A position sensor travels with a linear motor, hung under a carriage plate. This part is the top of its box and carries everything inside. Datum: the middle of its top; x across the travel.
- Plate: four M5 screws from above on an 18 mm square.
- Below: a cup, 60 x 55, centred at x = −1, with M3 threads on a 50 x 45 rectangle. Its M3 x 20 screws enter from the top and may not touch the plate.
- Circuit board on four posts with M3 studs 6 long, on 37 x 34, centred at x = −1.
- A 6 mm cable enters from the −x side at y = −1.6 through a rubber sleeve 7.5 across and 3.5 long. Its folded-back screen, 6.3 across, must be held and earthed by a steel bar, 10 x 23 x 2, with two M3 x 8 screws 15 apart.
- Up to 29 W from the cup must pass to the plate.
- Dust and oil mist. 2,000 a year.

Earth and heat both pass through this part, so it is aluminium, left bare. Its holes come from three sides, which suits milling from plate at 2,000 a year.

The block is 66 x 58.6 x 16. The M5 threads are blind, 7.5 deep, so the plate's screws open no way into the box. The cup's screws sink in bores 4 deep for their 3 mm heads.

The cable runs straight, since a 6 mm cable can't bend in so short a space. It passes the sleeve's seat, 7.3 across for a press fit, with 0.85 of metal below, and enters a channel 7 wide and 7.5 deep. The bar lies in a recess 2.3 deep, so 5.2 is left for the 6.3 screen. That squeezes it by a sixth, which grips the cable and presses the braid on bare metal.

The posts' threads are 7 deep for their 6 mm studs.

The model, in CadQuery:

```python
"""Sensor lid."""

import math
import cadquery as cq

TAP_DRILL = {3: 2.5, 4: 3.3, 5: 4.2}
DRILL_POINT = 140
LEAD_IN = 0.3  # chamfer at the mouths of holes
LID_W, LID_L, LID_T = 66, 58.6, 16
LID_EDGE = 0.2
MOUNT_M = 5  # ISO metric thread for the carriage plate's screws
LID_SQUARE = 18
LID_THREAD, LID_DRILL = 7.5, 10
CORNER_X, CORNER_Y = 50, 45
CORNER_BORE = 6.5
CORNER_BORE_DEPTH = 4
CORNER_HOLE = 3.4
CUP_X = -1  # cup, corner screws and board stand off the lid's middle, toward the cable
POST_X = 37
POST_Y = 34
POST_M = 3
POST_THREAD = 7
POST_DRILL = 9
LID_MOUNTS = [(i * LID_SQUARE / 2, j * LID_SQUARE / 2) for i, j in ((-1, -1), (1, -1), (1, 1), (-1, 1))]
CORNERS = [(i * CORNER_X / 2, j * CORNER_Y / 2) for i, j in ((-1, -1), (1, -1), (1, 1), (-1, 1))]
POSTS = [(i * POST_X / 2, j * POST_Y / 2) for i, j in ((-1, -1), (1, -1), (1, 1), (-1, 1))]
LID_CORNERS = [(CUP_X + x, y) for x, y in CORNERS]
LID_POSTS = [(CUP_X + x, y) for x, y in POSTS]
SENSOR_D = 6
SENSOR_Y, SENSOR_Z = -1.6, -11.5
CABLE_HOLE, SLEEVE_SEAT, SLEEVE_L = 6.4, 7.3, 3.5
WELL_X, WELL_L, WELL_W, WELL_R = -11, 31, 7, 3  # a straight channel in the lid's underside, so that the jacket needn't bend
WELL_DEPTH = LID_T + SENSOR_Z + SENSOR_D / 2
CLIP_X = -16
CLIP_W = 10
CLIP_L = 23
CLIP_R = 3
CLIP_PLAY = 0.3
CLIP_GAP = 5.2  # what the clip leaves of the channel's depth, once it is down on its seat
CLIP_M = 3
CLIP_SPAN = 15
CLIP_THREAD = 7
CLIP_DRILL = 8.5
CLIP_SCREWS = [(CLIP_X, SENSOR_Y + side * CLIP_SPAN / 2) for side in (-1, 1)]
CLIP_SEAT = WELL_DEPTH - LID_T - CLIP_GAP


def slope(degrees):
    return math.tan(math.radians(degrees))


def tapped_hole(m, thread, drill):
    """A blind tapped hole down from z = 0, with its lead-in and the drill's point."""
    r, core = m / 2, TAP_DRILL[m] / 2
    return (
        cq.Workplane("XZ")
        .polyline([(0, 0), (0, -drill - core / slope(DRILL_POINT / 2)), (core, -drill), (core, -thread), (r, -thread), (r, -LEAD_IN), (r + LEAD_IN, 0)])
        .close()
        .revolve(360, (0, 0), (0, 1))
    )


def pocket(x, length, width, radius, depth):
    """A round-cornered pocket up from the lid's underside, in line with the sensor's cable."""
    return (
        cq.Workplane("XY", origin=(x, SENSOR_Y, -LID_T))
        .rect(length, width)
        .extrude(depth)
        .edges("|Z")
        .fillet(radius)
    )


mount = tapped_hole(MOUNT_M, LID_THREAD, LID_DRILL).val()
post = tapped_hole(POST_M, POST_THREAD, POST_DRILL).rotate((0, 0, 0), (1, 0, 0), 180).val()
clip = tapped_hole(CLIP_M, CLIP_THREAD, CLIP_DRILL).rotate((0, 0, 0), (1, 0, 0), 180).val()

lid = (
    cq.Workplane("XY")
    .rect(LID_W, LID_L)
    .extrude(-LID_T)
    .faces("|Z")
    .edges()
    .chamfer(LID_EDGE)
    .pushPoints(LID_CORNERS)
    .cboreHole(CORNER_HOLE, CORNER_BORE, CORNER_BORE_DEPTH)
)
lid = lid.cut(cq.Workplane("XY").pushPoints(LID_MOUNTS).eachpoint(lambda loc: mount.moved(loc), True))
lid = lid.cut(cq.Workplane("XY", origin=(0, 0, -LID_T)).pushPoints(LID_POSTS).eachpoint(lambda loc: post.moved(loc), True))
# the clip's seat
lid = lid.cut(pocket(CLIP_X, CLIP_W + 2 * CLIP_PLAY, CLIP_L + 2 * CLIP_PLAY, CLIP_R, LID_T + CLIP_SEAT))
lid = lid.cut(cq.Workplane("XY", origin=(0, 0, CLIP_SEAT)).pushPoints(CLIP_SCREWS).eachpoint(lambda loc: clip.moved(loc), True))
lid = lid.cut(pocket(WELL_X, WELL_L, WELL_W, WELL_R, WELL_DEPTH))
lid = (
    lid.faces("<X")
    .workplane(origin=(-LID_W / 2, SENSOR_Y, SENSOR_Z))
    .cboreHole(CABLE_HOLE, SLEEVE_SEAT, SLEEVE_L, depth=(LID_W - WELL_L) / 2 + WELL_X + WELL_R)
)

result = lid
```
